2,000 a year are needed of a hand knob that latches the glass inner door of an incubator with a quarter turn. Users often have one hand free, in a wet glove.

The datum is the knob's axis on the front face of the pane.
- The pane is 5 mm thick with a 40 mm hole, and ends 56 mm to the right. A hub behind it is joined by two 4.2 mm tapping screws, 20 mm apart, which reach 11.5 mm forward of the datum.
- A fixed catch on the right has a lip from 59 mm outward, its underside 4 mm in front of the datum. Its back wall is at 68.5 mm, and a stop lies 16 mm below the axis.
- Before latching, a soft seal holds the pane 1.6 mm further out. The knob must draw it in.
- Load at the catch: 45 N. Turning takes an estimated 0.95 N m.
- A 14 mm post, 23 mm left and 56 mm up, stops the opened knob.
- The outer door leaves 22 mm of depth.

The knob must pull the pane in by 1.6 mm and slide on both catch and glass while it does so. Acetal slides easily, is stiff and takes up little water. Handle and cam are one injection moulding.

The cam is 32 mm wide and reaches 66 mm, 7 mm behind the catch's lip. Its edges are 1.5 mm thick and its crest 4 mm, so the ramps gain 2.5 mm, more than the seal needs. The crest is flat for 10 mm, and the latched knob rests there without turning back. The glass supports the cam out to 56 mm. Beyond it, even with only the crest counted, 45 N x 10 mm / 27 mm³ = 17 MPa. Two ribs brace the cam against the handle.

The handle is a cup 80 mm across and 17 mm high, which leaves 5 mm to the outer door. At 0.95 N m the fingers push with 12 N on each side, and twenty small ribs keep a wet glove from slipping. The walls are an even 2.5 mm, with two bosses for the screws.

The model, in CadQuery:

```python
"""Knob, from the datum: x points right, y up and z forward, so a mouth that is "down" faces the pane."""

from math import radians, tan
import cadquery as cq

PILOT = 3.3
KNOB_R = 40
KNOB_H = 17
KNOB_SCREWS = 10
CAM_R = 66
CAM_W = 32
CAM_T = 4
RIB_L, RIB_H = 20, 10
MOULD_WALL = 2.5


def cone(r1, r2, height):
    return cq.Workplane(obj=cq.Solid.makeCone(r1, r2, height))


def cup(r, height):
    """A moulded cup, mouth down."""
    return cone(r, r - 1, height).edges(">Z").fillet(4).faces("<Z").shell(-MOULD_WALL)


def screw_boss(height):
    """Mouth down, for a 4.2 tapping screw; both walls have draft."""
    lean = height * tan(radians(0.55))
    return cone(4, 4 + lean, height).cut(cone(PILOT / 2 + 0.1, PILOT / 2 + 0.1 - lean, height))


def mirrored(half):
    return half + [(-x, y) for x, y in reversed(half)]


knob = (
    cq.Workplane("YZ")
    .polyline(mirrored([(CAM_W / 2, 0), (CAM_W / 2, 1.5), (5, CAM_T)]))  # ramps draw the glass in
    .close()
    .extrude(CAM_R + 1)
    .intersect(cone(CAM_R, CAM_R - 0.2, CAM_T + 1))
)
for s in (-1, 1):  # two ribs carry the cam
    knob = knob.union(
        cq.Workplane("XZ", origin=(KNOB_R - 3, 3.5 * s, CAM_T - 1)).wedge(
            RIB_L, RIB_H, 2.2, 0, 0.2, 2, 2, centered=(False, False, True)
        )
    )
knob = knob.cut(cq.Workplane("XY").circle(KNOB_R - 1.5).extrude(KNOB_H))
knob = knob.union(cup(KNOB_R, KNOB_H))

finger_rib = cq.Solid.makeCone(1.6, 1.1, KNOB_H - 5)
knob = knob.union(  # ribs for the fingers
    cq.Workplane("XY")
    .polarArray(KNOB_R - 0.5, 37.5, 15, 20, fill=False)
    .eachpoint(lambda loc: finger_rib.moved(loc))
)
for x in (-KNOB_SCREWS, KNOB_SCREWS):
    knob = knob.union(screw_boss(KNOB_H - MOULD_WALL).translate((x, 0, 0)))

result = (
    knob.edges("%CIRCLE")
    .filter(lambda e: abs(e.Center().z - (KNOB_H - MOULD_WALL)) < 0.01 and e.Length() < 40)
    .fillet(0.7)
)
```
